Behind a servo motor's rear bearing lies a round chamber with the resolver in it. Your part closes it and must come off for service.

Take the chamber's flat rim as datum. Its bore is 87 mm, 7.5 mm deep, with a lead-in ramp over the first 1.9 mm; the rim is 94 mm across outside. Four blind M4 threads, 10 mm deep, lie on a 50 mm radius at top, bottom and both sides. At 45 and 225 degrees the chamber has a rib on the same radius that ends 2.5 mm below the rim, as a foothold for a screwdriver.

Inside, leads lie up to 1 mm above the rim within a radius of 29 mm. Fan air passes outside, and there is ample room behind.

The joint must keep out dust and water jets (IP65) from -20 °C to a hot motor near 100 °C. We build 3,000 a year.

A seal in the bore does not depend on how evenly four screws pull, so I use a spigot with an O-ring instead of a flat gasket. The spigot is 86.94 mm across and 7 mm long. Its groove starts 2.5 mm from the joint face, just past the 1.9 mm ramp, so the ring seals on the full bore.

The part is die-cast in A380; then joint face, spigot and groove are turned. The casting is hollow, with about 2 mm of wall left under the groove and a 3 mm roof. The roof stands 4 mm above the flange, and its inside lies 4.5 mm above the rim, clear of the leads.

The flange is 3.5 mm thick and grows four ears for the M4 screws. Their holes are cast with draft, so they need no drilling. Two more ears stand over the chamber's ribs. A screwdriver goes into the 2.5 mm gap there and lifts the cover against the O-ring's grip without touching the sealing faces.

The model, in CadQuery:

```python
"""Resolver cover."""

import math
import cadquery as cq

BODY_HALF = 62
REGISTER_PLAY = 0.06
O_DEPTH, O_WIDTH = 1.5, 2.8
O_LAND = 2.5
LEAD_IN = 0.5
DIE_DRAFT = 1.5  # degrees
DIE_STOCK = 0.6
REAR_WALL = 3
CHAMBER_R = 47
COVER_SCREW_R = 50
COVER_BOSS_D = 8
COVER_T, COVER_SPIGOT, COVER_SPIGOT_D, COVER_CROWN = 3.5, 7, 87, 4
PRY_ANGLE = 45


def polar(r, degrees):
    return r * math.cos(math.radians(degrees)), r * math.sin(math.radians(degrees))


def turned(points, rounded=None):
    """A round piece from half its section, as (radius, z); rounded gives a radius for the corners of those numbers."""
    section = cq.Sketch().polygon([*points, points[0]])
    for k, radius in (rounded or {}).items():
        section = section.vertices(cq.selectors.NearestToPointSelector((*points[k], 0))).fillet(radius).reset()
    return cq.Workplane("XZ").placeSketch(section).revolve(360, (0, 0, 0), (0, 1, 0))


def register(face, way, r, root, length):
    """A spigot with an O-ring groove and a lead-in, from its shoulder to its tip, as (radius, z)."""
    steps = [(r, 0), (r, O_LAND), (root, O_LAND), (root, O_LAND + O_WIDTH), (r, O_LAND + O_WIDTH), (r, length - LEAD_IN), (r - LEAD_IN, length)]
    return [(radius, face + way * z) for radius, z in steps]


COVER_SCREWS = [polar(COVER_SCREW_R, a) for a in (0, 90, 180, 270)]
COVER_R = (COVER_SPIGOT_D - REGISTER_PLAY) / 2
COVER_ROOT_R = COVER_SPIGOT_D / 2 - O_DEPTH


def flange_outline(z):
    """The round flange with its screw bosses and pry lugs, as one closed wire."""
    lug_r = (COVER_BOSS_D + 1.5) / 2
    root_angle = math.degrees(math.asin(lug_r / CHAMBER_R))
    side_r = math.hypot(COVER_SCREW_R, lug_r)
    side_angle = math.degrees(math.atan2(lug_r, COVER_SCREW_R))
    angles = [0, PRY_ANGLE, 90, 180, 180 + PRY_ANGLE, 270]

    wire = cq.Workplane("XY", origin=(0, 0, z)).moveTo(*polar(CHAMBER_R, -root_angle))
    for angle, following in zip(angles, [*angles[1:], 360]):
        wire = (
            wire.lineTo(*polar(side_r, angle - side_angle))
            .threePointArc(polar(COVER_SCREW_R + lug_r, angle), polar(side_r, angle + side_angle))
            .lineTo(*polar(CHAMBER_R, angle + root_angle))
            .threePointArc(polar(CHAMBER_R, (angle + following) / 2), polar(CHAMBER_R, following - root_angle))
        )
    return wire.close()


def resolver_cover_casting():
    s, inner = DIE_STOCK, COVER_ROOT_R - 2.5
    body = turned([(0, -COVER_SPIGOT - s), (COVER_R + s - 0.2, -COVER_SPIGOT - s), (COVER_R + s, -s), (COVER_R + s, 1), (COVER_R + 0.2, COVER_T + COVER_CROWN), (0, COVER_T + COVER_CROWN)], {4: 3.5})
    chamber = turned([(0, -COVER_SPIGOT - s), (inner + 0.7, -COVER_SPIGOT - s), (inner, COVER_T + COVER_CROWN - REAR_WALL), (0, COVER_T + COVER_CROWN - REAR_WALL)], {2: 1.5})
    screw_holes = (
        cq.Workplane("XY", origin=(0, 0, COVER_T))
        .pushPoints(COVER_SCREWS)
        .circle(4.9 / 2)
        .extrude(-COVER_T - s, taper=3)
    )
    return (
        flange_outline(-s)
        .extrude(COVER_T + s, taper=2 * DIE_DRAFT)
        .union(body)
        .cut(chamber)
        .cut(screw_holes)
    )


beyond = -COVER_SPIGOT - 1
result = resolver_cover_casting().cut(
    turned([(BODY_HALF, beyond), (BODY_HALF, 0), *register(0, -1, COVER_R, COVER_ROOT_R, COVER_SPIGOT), (0, -COVER_SPIGOT), (0, beyond)])
)
```
